- Job: holds the inner end of the pin on which a robot's front castor arm swings. A side frame holds the outer end.
- Datum: the pin's axis. The pin is 16 mm across.
- Floor plate: top face 28 mm below the axis, with a slot 20.3 mm long centred 5 mm ahead of it. A round opening in the floor begins 45 mm behind the axis.
- Front beam: an upright steel plate whose rear face is 49 mm ahead of the axis; it is 48 mm high where the part meets it.
- The arm's bearing flange, 24 mm across, runs beside the outer face.
- A cover lies 32 mm above the axis.
- Load: up to 1.1 kN upward at the pin, in a hard stop.
- The holes at both ends of the pin must line up.
- 400 a year, indoors.

The pin needs a stiff upright close beside the arm, tied to both floor and beam. A flat plate does that: 4 mm S235, laser cut and welded along two edges.

It is 86 mm long and 48 mm high, so its top meets the beam's. It ends 37 mm behind the axis, 8 mm short of the floor's opening. The top stands 20 mm above the axis, which leaves 12 mm under the cover and a full face for the 24 mm bearing flange.

One tab, 20 mm long, drops 3.5 mm into the floor's slot and sets the position without a fixture. The pin's hole is reamed after welding, in line with the side frame's, because welding would pull a finished hole out of line. Cut at the pin's 16 mm, it would leave the reamer no metal to bring it into line. The laser therefore cuts it at 14 mm, which leaves 1 mm all round, and it is drilled out and reamed to 16 mm once the plate is welded. The side frame's designer is asked to have that hole cut at 14 mm too, so that one pass through both lines them up.

At 1.1 kN the pin presses on the hole with 1,100/(16 × 4) = 17 MPa, which is low for this steel.

The model, in CadQuery:

```python
"""Cheek. Carries the inner end of the pin on which the bogie, the front castor arm, swings.
x runs to the robot's rear and y up from the ground, so the pin's axis is at x = -225, y = 70; z is the plate's thickness."""

import cadquery as cq

BOGIE_Y = -225
PIVOT_Z = 70
PIN_HOLE_CUT = 14                                # as laser cut; drilled out and reamed to 16 after welding, in line with the side frame's
T = 4
FLOOR_Z, FLOOR_T = 36, 6                         # the floor plate's underside above the ground, and its thickness
BASE_Z = FLOOR_Z + FLOOR_T
TAB_W = 20                                       # tabs locate the webs for welding
BEAM_Y = -278
CHEEK_END_Y = -188
CHEEK_Z = 90
CHEEK_TABS = (-230,)

outline = [(BEAM_Y + T, BASE_Z), (CHEEK_END_Y, BASE_Z), (CHEEK_END_Y, CHEEK_Z - 5), (CHEEK_END_Y - 5, CHEEK_Z), (BEAM_Y + T, CHEEK_Z)]
tabs = (
    cq.Workplane("XY")
    .pushPoints([(at, BASE_Z + 1 - (T + 0.5) / 2) for at in CHEEK_TABS])
    .rect(TAB_W, T + 0.5)
    .extrude(T)
)
cheek = (
    cq.Workplane("XY")
    .polyline(outline).close()
    .moveTo(BOGIE_Y, PIVOT_Z).circle(PIN_HOLE_CUT / 2)
    .extrude(T)
    .union(tabs)
)

result = cheek
```
